Job: link an air cylinder's rod to the clamp plate that it pulls down in a milling fixture. Heights are from the rod's end face with the fixture clamped.

- Rod end: M8 thread, 13 mm deep.
- Clamp plate: underside at 43.5 mm; 7 mm of material round an 11.5 mm hole. A 20 mm cap above it is held to this bar by an M6 x 16 countersunk screw, 11.5 mm of which enters the bar.
- The plate has its own guides, so the bar must leave it some float in every direction.
- A fixed wiper for a 14 mm bar sits between 21.5 and 24.5 mm. The bar rises 18.5 mm from here, and sinks 1.5 mm when no work is loaded.
- Pull: 271 N, 543 N at worst.
- Emulsion and chips; must be tightened with a spanner, to 10 N m with medium thread lock.
- Quantity: 120 a year.

The wiper settles the body: 14 mm, round and smooth wherever the lip runs, which is from 3 to 26 mm above the rod. The 12 mm spanner flats take only the top 10 mm of the 43.2 mm body, so they never reach the lip.

Float comes from the neck. It is 10 mm in an 11.5 mm hole, giving 0.75 mm sideways, and 7.3 mm long through 7 mm of plate, giving 0.3 mm endways. The shoulder below lifts the plate on opening.

The M8 stud is 12 mm long, so it can't bottom in the rod, and a 6.2 mm relief lets the shoulder seat. The pull of 543 N alone would put 543 / 30 = 18 MPa on that relief, but tightening loads it far more: 10 N m gives about 10 / (0.2 x 0.008) = 6250 N, which is 6250 / 30 = 208 MPa, or some 280 MPa with the twist. 42CrMo4 sold quenched and tempered yields at 750 MPa, so the relief holds, and the pull can't part the shoulder from the rod. The M6 thread runs 13 mm deep.

It is turned from 42CrMo4 as sold, the flats are milled, and it is blackened.

The model, in FreeCAD:

```python
"""Draw bar."""

import math

import FreeCAD as App
import Part
from FreeCAD import Vector

LEAD = 0.3  # lead-in of small fits
DRILL_POINT = 140
PITCH = {4: 0.7, 5: 0.8, 6: 1, 8: 1.25}
TAP_DRILL = {4: 3.3, 5: 4.2, 6: 5, 8: 6.8}
BASE_T = 15
LEG_H = 70
STROKE, RESERVE = 20, 1.5  # opens wide enough for a thumb; the reserve is left when the blanks are clamped
BARREL_L = 33 + STROKE
ROD_OUT = 7
ROD_M = 8
SPACER_L = 15
SPACER_IN = 2
BLANK_T = 2
NEST_H = 15
JAW_T = 5
NOSE_H = 6
CLAMP_T = 12
JAW_POCKET = 4
CAP_DEPTH = 5
BAR_D, BAR_AF, BAR_FLAT_L = 14, 12, 10
STUD_L, STUD_LEAD, STUD_RELIEF_D, STUD_RELIEF_L = 12, 1, 6.2, 2.5
NECK_D, FLOAT = 10, 0.3
CAP_M = 6
CAP_THREAD = 13
BASE_Z = LEG_H
BASE_TOP = BASE_Z + BASE_T
SPACER_Z = BASE_Z + SPACER_IN - SPACER_L
BARREL_Z = SPACER_Z - BARREL_L
ROD_END = BARREL_Z + BARREL_L + ROD_OUT + RESERVE
SEAT_Z = BASE_TOP + NEST_H
JAW_Z = SEAT_Z + BLANK_T
CLAMP_Z = JAW_Z + NOSE_H + JAW_T - JAW_POCKET
BAR_L = CLAMP_Z - FLOAT - ROD_END
NECK_L = CLAMP_T - CAP_DEPTH + FLOAT


def mouth(d, size):
    """Chamfers the mouth of a hole."""
    return Part.makeCone(d / 2, d / 2 + size, size, Vector(0, 0, -size))


def bore(d, depth, lead=0):
    """A through or flat-bottomed hole."""
    hole = Part.makeCylinder(d / 2, depth, Vector(0, 0, -depth))
    if lead:
        hole = hole.fuse(mouth(d, lead))
    return hole


def point_height(d):
    return d / 2 / math.tan(math.radians(DRILL_POINT / 2))


def blind(d, depth):
    """A drilled hole that ends in the drill's point."""
    h = point_height(d)
    return bore(d, depth).fuse(Part.makeCone(0, d / 2, h, Vector(0, 0, -depth - h)))


def core_depth(m, depth):
    return depth + 3 * PITCH[m]


def tapped(m, depth):
    return bore(m, depth, LEAD).fuse(blind(TAP_DRILL[m], core_depth(m, depth)))


top = BAR_L + NECK_L
profile = [
    (0, -STUD_L),
    (ROD_M / 2 - STUD_LEAD, -STUD_L),
    (ROD_M / 2, -STUD_L + STUD_LEAD),
    (ROD_M / 2, -STUD_RELIEF_L),
    (STUD_RELIEF_D / 2, -STUD_RELIEF_L),
    (STUD_RELIEF_D / 2, 0),
    (BAR_D / 2 - LEAD, 0),
    (BAR_D / 2, LEAD),
    (BAR_D / 2, BAR_L - LEAD),
    (BAR_D / 2 - LEAD, BAR_L),
    (NECK_D / 2, BAR_L),
    (NECK_D / 2, top - LEAD),
    (NECK_D / 2 - LEAD, top),
    (0, top),
    (0, -STUD_L),
]
wire = Part.makePolygon([Vector(r, 0, z) for r, z in profile])
bar = Part.Face(wire).revolve(Vector(0, 0, 0), Vector(0, 0, 1), 360)

bar = bar.cut(tapped(CAP_M, CAP_THREAD).translated(Vector(0, 0, top)))

for x in (BAR_AF / 2, -BAR_AF / 2 - BAR_D):  # spanner flats
    bar = bar.cut(Part.makeBox(BAR_D, BAR_D, BAR_FLAT_L, Vector(x, -BAR_D / 2, BAR_L - BAR_FLAT_L)))

result = bar.removeSplitter()
Part.show(result)
```
